This part closes the stern of a diving vehicle's hull at 50 m depth, and comes out for service with the electronics on it; 150 are made a year. Measured from the hull's end face, the hull is 70 mm outside and 66.8 mm inside for 7.5 mm, then narrows to 66 mm; four 3.4 mm holes pierce it 4.5 mm in, at 30, 150, 210 and 330 degrees from the top. It takes five M10 x 1 fittings with 10 x 1.5 O-rings and hexagons of up to 16.5 mm over corners, a central 12.7 mm tether bar with an M3 cross screw 9 mm from its foot, and, 8 mm inside the end face, a 32 mm wide tab that brings 11 W of heat, reaches 24 mm below the axis and has M3 screws 4 mm below it and 10 mm to each side; the tether pulls 500 N astern or 150 N sideways, 106 mm from the bar's foot.

Heat, threads and salt water point to 6061, turned, drilled and anodised. The floor is 10 mm thick: full thread for the ports, and the tab's screw holes stay blind at 7 mm deep, with 3 mm left before the drill's point.

The spigot is 18 mm long with two O-ring grooves, whose floors lie 1.6 mm from the hull's bore, for 2 mm cord. They start 9.6 and 13.6 mm in, so the hull's screw holes lie on the wet side, and the rings pass those holes in the wider mouth without being cut. The pocket is 59 mm across, because the tab's lower corners reach 28.8 mm from the axis.

The bar stands in a socket 18 mm deep, in a boss of 19 mm. Sideways, 150 N × 106 mm on 535 mm³ gives 30 MPa at the boss's root. Ports lie on a 23 mm radius, at least 21 mm apart, which leaves their hexagons clear of each other and of the boss.

The model, in build123d:

```python
"""Rear cap. z = 0 is the hull's end face; z points astern and x up."""

import math
from build123d import *

HULL_Z = 58
SLIP = 0.1  # play of a spigot in its bore
BREAK = 0.3  # broken edge
LEAD_IN = 0.6  # chamfer at the start of a thread
CLEAR = {2: 2.4, 3: 3.4}  # clearance holes
SMALL_CORD, LARGE_CORD = 1.5, 2
GROOVE_DEPTH = {SMALL_CORD: 1.2, LARGE_CORD: 1.6}
GROOVE_W = {SMALL_CORD: 2, LARGE_CORD: 2.7}
FACE_DEPTH = {SMALL_CORD: 1.2, LARGE_CORD: 1.65}
HULL_D = 70
SEAL_BORE = 66
MOUTH_BORE = 66.8
MOUTH_L = 7.5
CAP_FLANGE_T, CAP_SPIGOT_L, CAP_POCKET_D, CAP_FLOOR = 2, 18, 59, 8
CAP_GROOVES = (9.6, 13.6)
CAP_SCREW_AT, CAP_SCREW_ANGLES, CAP_HOLE_L = 4.5, (30, 150, 210, 330), 8
PORT_R = 23
PORT_ANGLES = {"tether": 0, "port": 55, "starboard": -55, "sensor": 110, "test": -110}
PORT_THREAD, PORT_SEAT_D = 10, 13.5  # M10 x 1
ANCHOR_D = 12.7
ANCHOR_BOSS_D, ANCHOR_BOSS_H, ANCHOR_SCREW_AT = 19, 18, 9  # a socket as deep as the boss is high
TAB_SCREW_X = 10
TAB_SCREW_Z = HULL_Z - 4
TAB_HOLE_L = 7  # blind in the rear cap, with the water behind them


def half_section(*corners, rounds=()):
    """The sketch of a turned piece from its corners (diameter, z), each with its chamfer if it has one; rounds are corners with a radius."""
    with BuildSketch(Plane.XZ) as section:
        with BuildLine():
            Polyline([(d / 2, z) for d, z, *_ in corners], close=True)
        make_face()
        for d, z, *edge in corners:
            if edge:
                chamfer(section.vertices().sort_by_distance((d / 2, z, 0))[0], edge[0])
        for d, z, r in rounds:
            fillet(section.vertices().sort_by_distance((d / 2, z, 0))[0], r)
    return section.sketch


def ring_section(inner_d, outer_d, z0, z1):
    return half_section((inner_d, z0), (outer_d, z0), (outer_d, z1), (inner_d, z1))


def seal_groove(bore, cord, below):
    """A radial O-ring groove that starts so far below z = 0."""
    return ring_section(bore - 2 * GROOVE_DEPTH[cord], bore, -below, -below - GROOVE_W[cord])


def radial(angle, r, z):
    """A place on a turned piece whose z points outward."""
    return Rot(0, 0, angle) * Pos(r, 0, z) * Rot(0, 90, 0)


def polar(r, angle):
    return r * math.cos(math.radians(angle)), r * math.sin(math.radians(angle))


step, top = MOUTH_L - 0.2, CAP_FLANGE_T + ANCHOR_BOSS_H
with BuildPart() as cap:
    revolve(half_section(
        (0, CAP_FLANGE_T), (ANCHOR_D + SLIP, CAP_FLANGE_T), (ANCHOR_D + SLIP, top, LEAD_IN), (ANCHOR_BOSS_D, top, LEAD_IN), (ANCHOR_BOSS_D, CAP_FLANGE_T),
        (HULL_D, CAP_FLANGE_T, 1), (HULL_D, 0), (MOUTH_BORE - 2 * SLIP, 0), (MOUTH_BORE - 2 * SLIP, -step), (SEAL_BORE - SLIP, -step - 0.5),
        (SEAL_BORE - SLIP, -CAP_SPIGOT_L, LEAD_IN), (CAP_POCKET_D, -CAP_SPIGOT_L, BREAK), (CAP_POCKET_D, -CAP_FLOOR), (0, -CAP_FLOOR)), Axis.Z)
    for below in CAP_GROOVES:
        revolve(seal_groove(SEAL_BORE, LARGE_CORD, below), Axis.Z, mode=Mode.SUBTRACT)
    with Locations(*[(*polar(PORT_R, a), CAP_FLANGE_T) for a in PORT_ANGLES.values()]):
        CounterBoreHole(PORT_THREAD / 2, PORT_SEAT_D / 2, FACE_DEPTH[SMALL_CORD])
    with Locations(radial(0, 0, CAP_FLANGE_T + ANCHOR_SCREW_AT)):
        Hole(CLEAR[3] / 2)
    with Locations(*[(TAB_SCREW_Z - HULL_Z, side * TAB_SCREW_X, -CAP_FLOOR) for side in (1, -1)]):
        Hole(3 / 2, TAB_HOLE_L)
    with Locations(*[radial(a, MOUTH_BORE / 2, -CAP_SCREW_AT) for a in CAP_SCREW_ANGLES]):
        Hole(3 / 2, CAP_HOLE_L)

result = cap.part
```
